This pulley drives the rubber track of a window cleaning robot and turns on a fixed 4 mm steel axle in a damp bay 20 mm wide; 100,000 are needed a year. The 16 mm wide belt has T5 teeth, its back must run 23 mm from the axle and its pitch line lies 2.3 mm inside that, and it pulls with up to 43 N. Measured outboard from the bay's inner wall, a 15-tooth pinion of module 0.6, shifted by half a module, reaches from 0.3 to 6.5 mm with its axis 12 mm from the axle and has to drive the pulley from within, and the belt goes on from the outboard side, after which a separate acetal flange ring, 1.2 mm thick with a 36.6 mm bore, is welded on ultrasonically to close that end.

The belt's line and pitch give 26 grooves, and the pinion's 12 mm offset gives 55 inner teeth. Both fit in one acetal rim, with about 1.3 mm left between the belt grooves and the inner teeth. Acetal runs on a steel axle without oil. I mould the pulley and ream the bore to 4.1 mm.

The inner teeth open toward the pinion and are 7.1 mm deep, which leaves 1.2 mm beyond the pinion's end. Their tips are cut back to clear the pinion's roots. A 1.7 mm web closes this side. The outboard side is hollow, with six ribs that carry the belt's load from rim to hub.

One flange is moulded on, and a spigot at the other end takes the loose ring, so the belt has 16.4 mm to run in. On a plain 36.6 mm spigot, ring and rim would meet flat on flat, which gives the weld no edge to melt. Acetal welds best in shear, so the spigot is 37.2 mm across at its root, which overlaps the ring by 0.3 mm all round. Its end is only 36 mm across: the ring drops over it, centres itself on a 45-degree cone and melts its way down the last 0.5 mm. That frees about 12 mm³ of acetal, and the gap round the slim end has room for 19 mm³. The first welds must show that the melt stays out of the belt grooves. The hub stands 0.45 mm proud at both ends. It takes any side thrust on a small radius, and the flanges never rub on the walls.

The model, in FreeCAD:

```python
"""Drive pulley. z = 0 is the spigot's outboard end and z runs inboard; the bay's inner wall lies at z = 19.4."""

import math
import FreeCAD as App
import Part
from FreeCAD import Vector

DRAFT = 0.6  # degrees, on the hub; the ribs and the outboard hollow have more, the bore none
BELT_W = 16
BELT_PITCH = 5
PULLEY_TEETH = 26
PITCH_R = PULLEY_TEETH * BELT_PITCH / (2 * math.pi)
LAND_R = PITCH_R - 0.5
FLANGE_R, FLANGE_T, BELT_PLAY = 21.8, 1.2, 0.4
PULLEY_W = BELT_W + BELT_PLAY + 2 * FLANGE_T
HUB_PROUD = 0.45
AXLE_D = 4
PULLEY_PLAY = 0.1
RING_MODULE = 0.6
RING_TEETH = 55
RING_SHIFT = 0.5  # profile shift of pinion and ring, in modules


def slope(degrees):
    return math.tan(math.radians(degrees))


def polar(r, degrees):
    return Vector(r * math.cos(math.radians(degrees)), r * math.sin(math.radians(degrees)), 0)


def pegs(spots, d, root, tip, draft=DRAFT):
    """Round bosses, or the core pins of holes: d across at the tip, wider toward the root."""
    way = Vector(0, 0, 1 if tip > root else -1)
    height = abs(tip - root)
    wide = d / 2 + height * slope(draft)
    places = [Vector(x, y, root) for x, y in spots]
    return [Part.makeCone(wide, d / 2, height, p, way) if draft else Part.makeCylinder(d / 2, height, p, way) for p in places]


def holes(spots, d, z0, z1):
    return pegs(spots, d, z0, z1, 0)


def rib(a, b, thick, root, tip, draft=DRAFT):
    """A drafted wall from a to b, as thick as given at its tip."""
    more = 2 * abs(tip - root) * slope(draft)
    length = (b - a).Length
    way = (b - a) * (1 / length)
    side = Vector(-way.y, way.x, 0)
    ends = []
    for z, k in ((root, more), (tip, 0)):
        middle = (a + b) * 0.5 + Vector(0, 0, z)
        along, across = way * ((length + k) / 2), side * ((thick + k) / 2)
        corners = [middle - along - across, middle + along - across, middle + along + across, middle - along + across]
        ends.append(Part.makePolygon(corners + corners[:1]))
    return Part.makeLoft(ends, True, True)


def drafted(outline, rows):
    """A body through outline(inset) at each (z, inset) of rows."""
    return Part.makeLoft([outline(inset).translated(Vector(0, 0, z)) for z, inset in rows], True, True)


def gear_outline(module, teeth, addendum, dedendum, thinner, shift=0):
    """Involute teeth of 20 degrees, the first on +x. thinner is the backlash taken off each tooth; heights and shift are in modules."""
    pitch, thick = module * teeth / 2, module * (math.pi / 2 + 2 * shift * slope(20)) - thinner
    tip, root = pitch + (shift + addendum) * module, pitch + (shift - dedendum) * module
    base = pitch * math.cos(math.radians(20))
    involute = lambda r: math.tan(math.acos(base / r)) - math.acos(base / r)
    half = lambda r: math.degrees(thick / (2 * pitch) + involute(pitch) - involute(r))
    flank = (root, (root + tip) / 2, tip)
    edges = []
    for k in range(teeth):
        a = k * 360 / teeth
        edges.append(Part.Arc(*[polar(r, a - half(r)) for r in flank]).toShape())
        edges.append(Part.Arc(*[polar(tip, a + s * half(tip)) for s in (-1, 0, 1)]).toShape())
        edges.append(Part.Arc(*[polar(r, a + half(r)) for r in reversed(flank)]).toShape())
        edges.append(Part.Arc(polar(root, a + half(root)), polar(root, a + 180 / teeth), polar(root, a + 360 / teeth - half(root))).toShape())
    return Part.Face(Part.Wire(edges))


def revolved(points):
    """A solid of revolution about z from its (r, z) corners."""
    corners = [Vector(r, 0, z) for r, z in points]
    return Part.Face(Part.makePolygon(corners + corners[:1])).revolve(Vector(0, 0, 0), Vector(0, 0, 1), 360)


def pulley_teeth(inset):
    """T5 grooves, one of them on +y."""
    angle = lambda s: math.degrees(s / LAND_R)
    edges, top, root = [], LAND_R - inset, LAND_R - 1.35 - inset
    for k in range(PULLEY_TEETH):
        a, mouth, floor = 90 + k * 360 / PULLEY_TEETH, angle(1.42 + inset), angle(0.98 + inset)
        corners = [polar(top, a - mouth), polar(root, a - floor), polar(root, a + floor), polar(top, a + mouth)]
        edges += [Part.LineSegment(p, q).toShape() for p, q in zip(corners, corners[1:])]
        edges.append(Part.Arc(corners[-1], polar(top, a + 180 / PULLEY_TEETH), polar(top, a + 360 / PULLEY_TEETH - mouth)).toShape())
    return Part.Wire(edges)


PULLEY_WEB, SPIGOT_R = (10, 11.7), 18.6  # the spigot's root overlaps the loose flange by 0.3 all round, for a shear weld


def pulley_blank():
    """Toothed rim, inboard flange, spigot for the loose flange, and the outboard hollow with its ribs."""
    flange = PULLEY_W - FLANGE_T
    blank = drafted(pulley_teeth, [(flange, 0), (FLANGE_T, 0.15)])
    blank = blank.fuse(revolved([(0, flange), (LAND_R + 0.3, flange), (FLANGE_R, flange + 0.3), (FLANGE_R, PULLEY_W), (0, PULLEY_W)]))
    blank = blank.fuse(revolved([(0, 0), (SPIGOT_R - 0.6, 0), (SPIGOT_R - 0.6, 0.4), (SPIGOT_R, 1), (SPIGOT_R, FLANGE_T), (0, FLANGE_T)]))  # the slim end leaves room for melt, and the cone centres the loose flange
    blank = blank.cut(pegs([(0, 0)], 33.6, 0, PULLEY_WEB[0], 1.2))
    blank = blank.multiFuse([rib(polar(2.8, a), polar(17.4, a), 1.1, PULLEY_WEB[0], 2, 1) for a in range(0, 360, 60)])
    return blank.removeSplitter()


def pulley(hollow, axle):
    bore, low, high = axle + PULLEY_PLAY, -HUB_PROUD, PULLEY_W + HUB_PROUD
    wheel = pulley_blank().cut(hollow)
    wheel = wheel.multiFuse(pegs([(0, 0)], axle + 3.2, PULLEY_WEB[0], low) + pegs([(0, 0)], axle + 3, PULLEY_WEB[0], high))
    wheel = wheel.cut(holes([(0, 0)], bore, low, high) + pegs([(0, 0)], bore, low, low + 0.3, 45) + pegs([(0, 0)], bore, high, high - 0.3, 45))
    return wheel.removeSplitter()


# the room inside the inner teeth, whose tips are cut back to clear the pinion's roots
ring_gear = gear_outline(RING_MODULE, RING_TEETH, 1.15, 0.85, -0.12, RING_SHIFT).translated(Vector(0, 0, PULLEY_WEB[1])).extrude(Vector(0, 0, PULLEY_W - PULLEY_WEB[1]))

result = pulley(ring_gear, AXLE_D)
Part.show(result)
```
